- Second shaft of a miniature servo's gear train: takes the motor's motion and passes it on, slower. It runs free on a fixed, hardened 0.8 mm pin.
- Heights count from the underside of its larger toothing.
- Driver: steel pinion, 10 teeth, module 0.15, 20 degrees, shift +0.35, 3.45 mm away, from -0.35 to 0.95. Reduction 3.6:1, backlash 0.02 mm.
- Driven: wheel of 43 teeth, module 0.15, shift -0.4, already thinned by 0.02 mm, 4.2 mm away on the opposite side, from 0.75 to 1.25. Reduction 43:13. It is lowered into mesh from above and can float 0.06 down.
- Thrust faces: housing at -0.06, the next gear on the pin at 1.55.
- 2.8 mN m stalled; up to 10,700 rpm, greased.
- 30,000 a year.

The ratios and centres call for 36 teeth below and 13 above, both at module 0.15. Shifts of -0.35 and +0.4 match the mating gears, and the wheel's teeth are thinned by 0.02 mm for backlash.

Both toothings are one piece. The pinion starts directly on the wheel's face, where a hob would have no run-out, so the gear is metal injection moulded. It is 42CrMo4, hardened for wear at speed.

- The wheel is 0.5 mm thick. That leaves 0.25 mm below the 43-tooth wheel, more than the two gears can float toward each other.
- The gear is 1.49 mm high, which leaves 0.06 mm at each thrust face.
- The bore is 0.81 mm. Play of 0.01 mm lets it spin but hardly moves the mesh. Both mouths are chamfered.
- The pinion's upper tooth ends are chamfered to lead the next wheel in.

The part in build123d (millimetres):

```python
"""First gear."""

import math
from collections import namedtuple
from build123d import *

CASE_H = 17.7
COVER_H, MIDDLE_H = 5.0, 8.1
TOP_H = CASE_H - COVER_H - MIDDLE_H
ROOF = 0.7
PRESSURE_ANGLE, ROOT_FILLET = 20, 0.3  # the fillet in modules
FAST_BACKLASH, SLOW_BACKLASH = 0.02, 0.015  # of the first three stages and of the last two; with the bearings' play they leave the horn 1.1 degrees
TOOTH_TRADE = 0.02  # the last pinion gives this much of its teeth's thickness to the output wheel: both roots then bear 430 MPa, stalled on 6 V
Teeth = namedtuple("Teeth", "module count shift thinning addendum", defaults=[0, 1])
WHEEL_1 = Teeth(0.15, 36, -0.35, FAST_BACKLASH)
PINION_1 = Teeth(0.15, 13, 0.4)
PINION_3, WHEEL_4 = Teeth(0.2, 10, 0.35, SLOW_BACKLASH / 2), Teeth(0.2, 32, -0.35, SLOW_BACKLASH / 2)
PINION_4, OUTPUT_WHEEL = Teeth(0.25, 12, 0.3, SLOW_BACKLASH + TOOTH_TRADE), Teeth(0.25, 24, -0.3, -TOOTH_TRADE, 0.9)


def centres(pinion, wheel):
    return pinion.module * (pinion.count + wheel.count) / 2


OUTPUT_X = -5.95
PIN_A_X = OUTPUT_X + centres(PINION_4, OUTPUT_WHEEL)
PIN_B_X = PIN_A_X + centres(PINION_3, WHEEL_4)
END_PLAY, BORE_PLAY, BORE_LEAD_IN = 0.06, 0.01, 0.1  # end play at each of a pin's three thrust faces; the bores are sized to their play
WHEEL_ZS = (-1.15, -0.4, 0.4, 1.35)  # undersides of the four wheels: they pass each other wherever their end play lets them float
Pin = namedtuple("Pin", "x d length foot floor ceiling roof boss_d boss_h press")
PIN_B = Pin(PIN_B_X, 0.8, 7, -2.2, WHEEL_ZS[0] - END_PLAY, 2.85, TOP_H - ROOF, 1.6, 5.6, 0.025)
Gear = namedtuple("Gear", "wheel pinion pin z face web height driver follower")
GEAR_1 = Gear(WHEEL_1, PINION_1, PIN_B, WHEEL_ZS[0], 0.5, 0.5, WHEEL_ZS[2] - WHEEL_ZS[0] - END_PLAY, 0, 180)
GEAR_HUB_D, GEAR_RIM = 2.4, 0.5
UP = (Align.CENTER, Align.CENTER, Align.MIN)


def polar(r, degrees):
    return Vector(r, 0).rotate(Axis.Z, degrees)


def tip_radius(teeth):
    return teeth.module * (teeth.count / 2 + teeth.addendum + teeth.shift)


def root_radius(teeth):
    return teeth.module * (teeth.count / 2 - 1.25 + teeth.shift)


def gear_outline(teeth, tooth_at):
    """An involute spur gear with rounded roots, and a tooth at that angle."""
    pressure = math.radians(PRESSURE_ANGLE)
    pitch_r, tip, root = teeth.module * teeth.count / 2, tip_radius(teeth), root_radius(teeth)
    base = pitch_r * math.cos(pressure)
    thickness = teeth.module * (math.pi / 2 + 2 * teeth.shift * math.tan(pressure)) - teeth.thinning

    def half(r):
        at = math.acos(min(1, base / r))
        return math.degrees(thickness / (2 * pitch_r) + math.tan(pressure) - pressure - math.tan(at) + at)

    round_r = ROOT_FILLET * teeth.module
    flank = [(r, half(r)) for r in (root + round_r + (tip - root - round_r) * k / 5 for k in range(6))]
    foot = [(root + round_r * (1 - quarter.Y), flank[0][1] + math.degrees(round_r * (1 - quarter.X) / root)) for quarter in (polar(1, a) for a in (0, 45, 90))]
    step, edges = 360 / teeth.count, []
    for middle in (tooth_at + k * step for k in range(teeth.count)):
        rising, falling, before, after = ([polar(r, middle + side * a) for r, a in points] for points in (flank, foot) for side in (-1, 1))
        edges += [Edge.make_three_point_arc(*before[::-1]), Edge.make_spline(rising), Edge.make_three_point_arc(rising[-1], polar(tip, middle), falling[-1]),
                  Edge.make_spline(falling[::-1]), Edge.make_three_point_arc(*after),
                  Edge.make_three_point_arc(after[-1], polar(root, middle + step / 2), polar(root, middle + step - foot[-1][1]))]
    return Face(Wire(edges))


def pinion_outline(teeth, gap_at):
    return gear_outline(teeth, gap_at + 180 / teeth.count)


def end_chamfer(radius, z, size):
    """The section that, turned about z, takes a lead-in off the upper ends of teeth."""
    return Face(Wire.make_polygon([(radius - size, 0, z), (radius + size, 0, z - 2 * size), (radius + size, 0, z)]))


def rims(part, z, d, x=0):
    """The round edges of that diameter at height z, about the upright line at x."""
    return [e for e in part.edges().filter_by(GeomType.CIRCLE) if (e.arc_center - Vector(x, 0, z)).length < 0.001 and abs(2 * e.radius - d) < 0.06]


gear = GEAR_1

bore = gear.pin.d + BORE_PLAY
with BuildPart() as part:
    extrude(gear_outline(gear.wheel, gear.driver), gear.face)
    extrude(pinion_outline(gear.pinion, gear.follower), gear.height)
    revolve(end_chamfer(tip_radius(gear.pinion), gear.height, gear.pinion.module), Axis.Z, mode=Mode.SUBTRACT)  # leads the next wheel into mesh
    if gear.web < gear.face:  # the thick wheels are cored out
        with BuildSketch():
            Circle(root_radius(gear.wheel) - GEAR_RIM)
            Circle(GEAR_HUB_D / 2, mode=Mode.SUBTRACT)
        extrude(amount=gear.face - gear.web, mode=Mode.SUBTRACT)
    Cylinder(bore / 2, gear.height, align=UP, mode=Mode.SUBTRACT)
    chamfer(rims(part, 0, bore) + rims(part, gear.height, bore), BORE_LEAD_IN)

result = part.part
```
